- Keeps a magnet lever in its released position until the user wants the magnets down. Pressing it alone must not let them fall.
- Datum: x inward from the chassis' outer face, y up from the floor of a guide groove.
- Groove: 6.5 mm wide, 10 mm high, closed on top. At its outer end a pocket, 13 mm deep, reaches down to y -12.
- An 8 mm cross pin on the lever moves on an arc: (38, -23) magnets down; (36.6, -6.9) lever at its stop; (36.5, -8.5) where it should hang.
- Spring: 5.6 mm across, at y -5.5, from a bore in the pocket's inner wall; pushes outward with 4 to 10 N.
- Hanging load about 35 N, downward; up to about 190 N while the carriage is lifted by the lever's grip.
- Free room inside: to x 90, y -40 mm.
- Dusty; worked by a thumb from outside.
- 400 a year.

The pin rises 1.6 mm above its hanging place when the lever meets its stop. I use that: the hook has a 1 mm lip, which passes under the pin with 0.6 mm to spare and then stands in front of it once the pin sinks. That keeps the button out until a hand on the lever lifts the pin again, but only if lip and pin meet squarely. A lip shaped to a round pin would meet it on a slope of only 40°. Under the 35 N load a thumb would then need 35 x tan 40° = 29 N, and 4 N for the spring, so about 33 N, or some 50 N with friction, to wedge the pin over the lip and let the magnets fall.

So I ask the lever's designer for a flat on the pin, 3 mm deep along its free length, which stands upright and faces outward when the lever hangs. The lip has an upright inner face at x 44.24 to suit, with the seat's floor level from there to x 45.5. Lip and flat meet squarely, over 0.9 mm of height, and a push on the button doesn't lift the pin. The latch mustn't be fitted without that flat: a round pin would stand on the lip's edge and slip off it more easily still.

The latch is one flat piece of 6 mm S355, laser-cut, tumbled and zinc plated, and slides in the groove with 0.5 mm of side play. Its outer end drops 10 mm into the pocket to form the button and give the spring a face to push on.

With the magnets down, the hook's long front edge at x 42 rests on the pin and the button stands 1 mm proud. Latched, it comes out another 9 mm, which also shows the user that the magnets are off. The hook's seat is 5.5 mm wide for the 5 mm that the flat leaves of the pin, with 9 mm of steel behind it.

The model, in FreeCAD:

```python
"""Latch. Lies in x and y, pressed in; y is up. Until the magnets are released, the hook's long front edge rides on the pin."""

import math

import FreeCAD as App
import Part
from FreeCAD import Vector

DECK_W = 136
DECK_T = 4
DECK_TOP = 66
CHASSIS_TOP = DECK_TOP - DECK_T
PIVOT_X = 15
PIVOT_Z = 41
LATCHED = 18
LATCH_PIN = (8, 16)
LATCH_PIN_AT = (-45, -12)
LATCH_PIN_FLAT = 3  # depth; upright and facing outward when the lever hangs
LATCH_Z = 52
LATCH_T = 6
LATCH_PLAY = 0.25
LATCH_STROKE, LATCH_SPARE = 9, 1  # out to the hook's seat, and further in than the pin needs
LATCH_BUTTON = (13, 10)  # length, and depth under the groove's floor
HOOK_LIP, HOOK_BACK, HOOK_TOE = 1, 9, 7
PZ = Vector(0, 0, 1)


def outline(corners):
    """A closed face through (x, y) or (x, y, corner radius)."""
    points = [Vector(c[0], c[1], 0) for c in corners]
    edges, starts, ends = [], [], []
    for i, c in enumerate(corners):
        p = points[i]
        if len(c) == 2:
            starts.append(p)
            ends.append(p)
            continue
        r = c[2]
        u = (points[i - 1] - p).normalize()
        v = (points[(i + 1) % len(points)] - p).normalize()
        half = u.getAngle(v) / 2
        reach = r / math.tan(half)
        middle = p + (u + v).normalize() * (r / math.sin(half) - r)
        starts.append(p + u * reach)
        ends.append(p + v * reach)
        edges.append((i, Part.Arc(starts[i], middle, ends[i]).toShape()))
    arcs = dict(edges)
    edges = []
    for i in range(len(points)):
        if i in arcs:
            edges.append(arcs[i])
        edges.append(Part.LineSegment(ends[i], starts[(i + 1) % len(points)]).toShape())
    return Part.Face(Part.Wire(edges))


def latch_pin_at(swing):
    """The pin's middle, from the chassis' outer face and the floor of the latch's groove."""
    return Vector(PIVOT_X + DECK_W / 2, PIVOT_Z - LATCH_Z, 0) + App.Rotation(PZ, -swing).multVec(Vector(*LATCH_PIN_AT, 0))


(length, drop), r, top = LATCH_BUTTON, LATCH_PIN[0] / 2, CHASSIS_TOP - LATCH_Z - LATCH_PLAY
rest, seat = latch_pin_at(0), latch_pin_at(LATCHED) + Vector(LATCH_STROKE, 0, 0)
face, front, back = -LATCH_SPARE, rest.x + r, seat.x + r + LATCH_PLAY + HOOK_BACK
floor, toe = seat.y - r, rest.y - r
lip, wall = seat.x - r + LATCH_PIN_FLAT - LATCH_PLAY, seat.x + r + LATCH_PLAY  # the seat's sides: upright against the pin's flat, and behind the pin
latch = outline([(face, top, 1.5), (face, -drop, 1.5), (face + length, -drop), (face + length, 0),
                 (wall, 0, r + LATCH_PLAY), (wall, floor, r + LATCH_PLAY), (lip, floor), (lip, floor + HOOK_LIP),
                 (front, floor + HOOK_LIP), (front, toe, 2), (front + HOOK_TOE, toe, 2), (back, floor - r, 6), (back, top, 4)])

result = latch.extrude(PZ * LATCH_T)
Part.show(result)
```
